This is the moving column of a router's vertical slide. It carries a 5.3 kg spindle and takes 150 N of cut at the tool.

Datum: the face that seats the rails, x = 0 midway between them.
- Two miniature rails, 15 wide, at x = ±30, with M3 screws every 40 mm.
- The carriages stay still. Each pair is 100 mm long over all, and the column travels 140 mm past them.
- The lead screw runs at x = 0, 4 mm below the datum face. Its nut is 34 wide, and the nut's screws reach 16 mm below that face.
- An end plate closes each end, with M5 screws at x = ±30, 10 mm below the datum face, and at x = ±10, 30 mm below it.
- The spindle clamp sits on the opposite face. Its M5 screws are at x = ±30, and its height must be adjustable.

Wood dust, dry. 600 a year.

The carriages cover 100 mm and the stroke is 140, so 240 mm is the least length. I take 250, which leaves 5 mm at each end.

The screw and nut must run below the rail seats, so the section is a channel: 80 wide, 40 deep, with an opening 40.4 wide and 20.2 deep. The 34 mm nut and the 16 mm reach both fit. The two lips left beside it carry the rails at ±30.

Slotted 6063-T6 extrusion gives all this without milling. Slots in the lips take the rails' M3 nuts at any pitch. Slots in the back at ±30 let the clamp slide to its height before it is tightened.

The section's core holes are 4.2 mm, the tapping size for M5. I saw the bar and tap only the four that the end plates use, 20 mm deep at both ends.

The model, in CadQuery:

```python
"""Z beam. The origin is the middle of the section, at one end; z runs along the beam, and the datum face that seats the rails is y = 20."""

import cadquery as cq

M5 = 5
GRID = 20
PROFILE_R = 1.5
CORE_D = 4.2  # core holes, at the tapping size of M5
END_TAP = 20
LIP = 1.8
SLOT_HALF = [(4.6, 0), (3.1, -1.5), (3.1, -LIP), (5.5, -LIP), (5.5, -3.4), (2.8, -6.1)]
CELL = [(6.1, 2.8), (0, 8.2), (-6.1, 2.8), (-6.1, -2.8), (0, -8.2), (6.1, -2.8)]
CHANNEL_PLAY = 0.2  # what the opening has beyond 40 on each side, and beyond 20 in depth
BEAM_W, BEAM_D = 4 * GRID, 2 * GRID
TRACK = 3 * GRID  # between the two rails of a beam
BACK_CORES = [(k * GRID / 2, -GRID / 2) for k in (-3, -1, 1, 3)]
LIP_CORES = [(s * TRACK / 2, GRID / 2) for s in (-1, 1)]
BEAM_CORES = BACK_CORES + LIP_CORES
USED_CORES = BACK_CORES[1:3] + LIP_CORES  # the four that take the end plates' screws
PAIR_CORES = [(s * GRID / 2, 0) for s in (-1, 1)]
Z_BEAM_L = 250


def symmetric(half):
    """A closed outline from its right half."""
    return half + [(-x, y) for x, y in half[::-1]]


def cut_along(body, outline, places):
    """Cuts the outline along the whole beam at each (x, y), turned by angle degrees."""
    tool = cq.Workplane("XY").polyline(outline).close().extrude(Z_BEAM_L)
    for x, y, angle in places:
        body = body.cut(tool.rotate((0, 0, 0), (0, 0, 1), angle).translate((x, y, 0)))
    return body


# V-slot C-beam 40 x 80; the channel opens toward +y.
channel = (
    cq.Workplane("XY")
    .center(0, GRID)
    .rect(2 * (GRID + CHANNEL_PLAY), 2 * (GRID + CHANNEL_PLAY))
    .extrude(Z_BEAM_L)
    .edges("|Z")
    .fillet(0.5)
)
bar = cq.Workplane("XY").rect(BEAM_W, BEAM_D).extrude(Z_BEAM_L).edges("|Z").fillet(PROFILE_R).cut(channel)

# Slots whose mouths lie at (x, y), facing angle degrees from +y.
mouths = [(x, -BEAM_D / 2, 180) for x, _ in BACK_CORES] + [(x, BEAM_D / 2, 0) for x, _ in LIP_CORES] + [(x, 0, 0) for x, _ in PAIR_CORES]
mouths += [(s * BEAM_W / 2, y, -90 * s) for s in (-1, 1) for y in (-GRID / 2, GRID / 2)] + [(s * GRID, GRID / 2, 90 * s) for s in (-1, 1)]
bar = cut_along(bar, symmetric([(SLOT_HALF[0][0], 1), *SLOT_HALF]), mouths)

cells = [(k * GRID, -GRID / 2, 0) for k in (-1, 0, 1)] + [(x, 0, 90) for x, _ in LIP_CORES]
bar = cut_along(bar, CELL, cells)

cores = cq.Workplane("XY").pushPoints(BEAM_CORES).circle(CORE_D / 2).extrude(Z_BEAM_L)
bar = bar.cut(cores)

for z in (0, Z_BEAM_L - END_TAP):
    taps = cq.Workplane("XY", origin=(0, 0, z)).pushPoints(USED_CORES).circle(M5 / 2).extrude(END_TAP)
    bar = bar.cut(taps)

result = bar
```
